Under a drone's nose, a camera head tilts from level to straight down. This part carries the head, its servo and the gears between them. Datum: centre line, y to the rear, z up from the floor; mm.

- Hull: flat underside at z 23.6, sloping up ahead of about y -57; 1.7 mm screws at x ±18.4, y -45. Hull fingers come down to close the bearings and hold the servo.
- Head: 20.6 wide, on 3.4 mm trunnions at y -51.2, z 14.7. It sweeps a radius of 13 forward and down, 8.5 behind.
- Servo: x -4.6 to 10.4, y -42.3 to -26.1, 8.2 high; its 3.4 mm output is at y -38.2, z 14.7.
- Two gears, 14 across the tips, at x 12.3 to 14.2 on these axes. Peak torque 18 mN m.
- A wire aerial hangs on the right at x -13.3, from y -42 at the hull back to y -31 at z 8.
- Stay ahead of y -24.3 and above z 5.
- 200,000 a year.

Head, servo and gears go in from above, before the bracket meets the hull. The bearings can therefore be slots open at the top, and the part needs no slides in its mould. It is ABS: a peak of 18 mN m at a 6.5 mm pitch radius is only 2.8 N between the gears.

Two hollow cheeks stand 21.4 mm apart at the hull and, with 0.6° of draft, 21.2 mm at the head's axis, which leaves the head 0.3 mm a side there. Their inner walls grow from 1.1 mm at the hull to 1.4 mm at the floor and carry the slots, 3.6 mm wide. The left cheek hides the gears; its nose is rounded at 8.4 mm, so 0.4 mm of air remains round the front gear inside a 1 mm wall. The right cheek has the same shape and takes the aerial.

Between the cheeks the front is open below, for the head's sweep. Behind, a floor with two ribs beds the servo at z 10.6, and a third rib stops its end. Two ears, 1.2 mm thick, take the screws. The lowest point is at z 6.3.

The part in OpenSCAD (millimetres):

```openscad
// Camera bracket.

$fn = 96;
eps = 0.05;

FINE_DRAFT = 0.6; // on this part's walls, ribs and slots, degrees
PLAY = 0.2; // between moulded pieces that move
SCREW_FREE = 1.9;
SEAM = 27; // the hull's upper edge; the cheeks are drafted downward from here
DECK = 23.6; // the hull's underside
CHIN = [[0, -58.9], [13, -58.2], [20.6, -54.6]];
HULL_SLOPE = 25;
TILT = [-51.2, 14.7]; // y and z of its axis
TRUNNION = 3.4;
CHEEKS = [10.75, 15.9]; // inner and outer face
CHEEK_R = 8.4;
CHEEK_WALL = 1;
BRACKET_BACK = -24.7;
BRACKET_EAR = [18.4, -45];
GEAR_MODULE = 0.5;
GEAR_TEETH = 26;
SERVO_Y = TILT[0] + GEAR_MODULE * GEAR_TEETH;
SERVO = [15, 16.2, 8.2];
SERVO_FACE = 10.4;

floor_z = TILT[1] - CHEEK_R + CHEEK_WALL;

function about(size, middle = 0) = [middle - size / 2, middle + size / 2];

function arc(centre, r, from, to, steps = $fn / 4) =
    [for (i = [0:steps])
        let (a = from + (to - from) * i / steps)
        centre + r * [cos(a), sin(a)]];

// The shapes of the left side and their mirror images.
module pair() {
    children();
    mirror([1, 0, 0]) children();
}

// A profile in y and z, drawn along x to both sides.
module across(width) {
    rotate([90, 0, 90]) linear_extrude(width, center = true) children();
}

// A box or rib; with an angle it narrows from z[0] to z[1].
// Its wide end reaches eps beyond z[0].
module block(x, y, z, angle = 0) {
    way = z[1] > z[0] ? 1 : -1;
    start = z[0] - way * eps;
    levels = way > 0 ? [start, z[1]] : [z[1], start];
    polyhedron(
        points = [for (h = levels)
            let (d = way * (h - z[0]) * tan(angle))
            each [
                [x[0] + d, y[0] + d, h],
                [x[1] - d, y[0] + d, h],
                [x[1] - d, y[1] - d, h],
                [x[0] + d, y[1] - d, h]
            ]],
        faces = [
            [0, 1, 2, 3], [4, 5, 1, 0], [7, 6, 5, 4],
            [5, 6, 2, 1], [6, 7, 3, 2], [7, 4, 0, 3]
        ]
    );
}

// The cheeks seen from the side, up to eps above the seam.
module cheek_profile(inset = 0) {
    front = TILT[0] - CHEEK_R + inset;
    low = TILT[1] - CHEEK_R + inset;
    back = BRACKET_BACK - inset;
    lean = (SEAM - low) * tan(FINE_DRAFT);
    over = eps * tan(FINE_DRAFT);
    front_r = CHEEK_R - inset;
    back_r = 2.5 - inset;
    reach = tan((90 - FINE_DRAFT) / 2); // from a corner to its arc's end, per radius
    across(4 * CHEEKS[1])
        polygon(concat(
            [[front - lean / 2 - over, SEAM + eps]],
            arc([front + lean / 2 + front_r * reach, low + front_r], front_r, 180 + FINE_DRAFT, 270),
            arc([back - lean - back_r * reach, low + back_r], back_r, 270, 360 - FINE_DRAFT),
            [[back + over, SEAM + eps]]
        ));
}

// What lies above the camera bracket: the deck and the slope of the chin.
module hull_underside() {
    slope = (SEAM - DECK) * tan(HULL_SLOPE);
    chin = CHIN[1][1] - 0.3;
    across(100)
        polygon([[-90, SEAM], [chin, SEAM], [chin + slope, DECK], [0, DECK], [0, 50], [-90, 50]]);
}

module bearing_slot(y) {
    half = (TRUNNION + PLAY) / 2;
    rise = SEAM - TILT[1];
    flare = rise * tan(FINE_DRAFT);
    translate([CHEEKS[0] - 1, y, TILT[1]])
        rotate([90, 0, 90])
            linear_extrude(CHEEK_WALL + 2) {
                circle(half);
                polygon([[-half, 0], [half, 0], [half + flare, rise], [-half - flare, rise]]);
            }
}

// The hollows of the camera bracket, which open upward.
module bracket_rooms() {
    inner = CHEEKS[0];
    outer = CHEEKS[1];
    // pockets in the cheeks
    pair()
        intersection() {
            block([inner + CHEEK_WALL, outer - CHEEK_WALL], [-70, 0], [SEAM, 0], FINE_DRAFT);
            cheek_profile(CHEEK_WALL);
        }
    // the servo's bay, and the gap in front of it, which has no floor
    intersection() {
        block(about(2 * inner), [-70, 0], [SEAM, 0], FINE_DRAFT);
        union() {
            cheek_profile(CHEEK_WALL);
            block(about(4 * inner), [-75, SERVO_Y - SERVO[2] / 2 + 0.2], [SEAM, -1], FINE_DRAFT);
        }
    }
    pair() bearing_slot(TILT[0]);
    bearing_slot(SERVO_Y);
}

module ears() {
    x = BRACKET_EAR[0];
    y = BRACKET_EAR[1];
    translate([0, y, DECK])
        mirror([0, 0, 1])
            linear_extrude(1.2)
                difference() {
                    hull() pair() translate([x, 0]) circle(d = 4.6);
                    pair() translate([x, 0]) circle(d = SCREW_FREE);
                }
}

module bracket() {
    // ears, gear pockets, bearing slots and the servo's bed
    difference() {
        union() {
            difference() {
                intersection() {
                    cheek_profile();
                    block(about(2 * CHEEKS[1]), [-70, 0], [SEAM, 0], FINE_DRAFT);
                }
                hull_underside();
            }
            ears();
        }
        bracket_rooms();
    }
    for (rib = [-1, 7])
        block(about(1.1, rib), [SERVO_Y - 2, SERVO_Y + 9], [floor_z, TILT[1] - SERVO[2] / 2], FINE_DRAFT);
    block(about(1.1, SERVO_FACE - SERVO[0] - 0.6), [SERVO_Y - 2, SERVO_Y + 4], [floor_z, TILT[1]], FINE_DRAFT);
}

bracket();
```
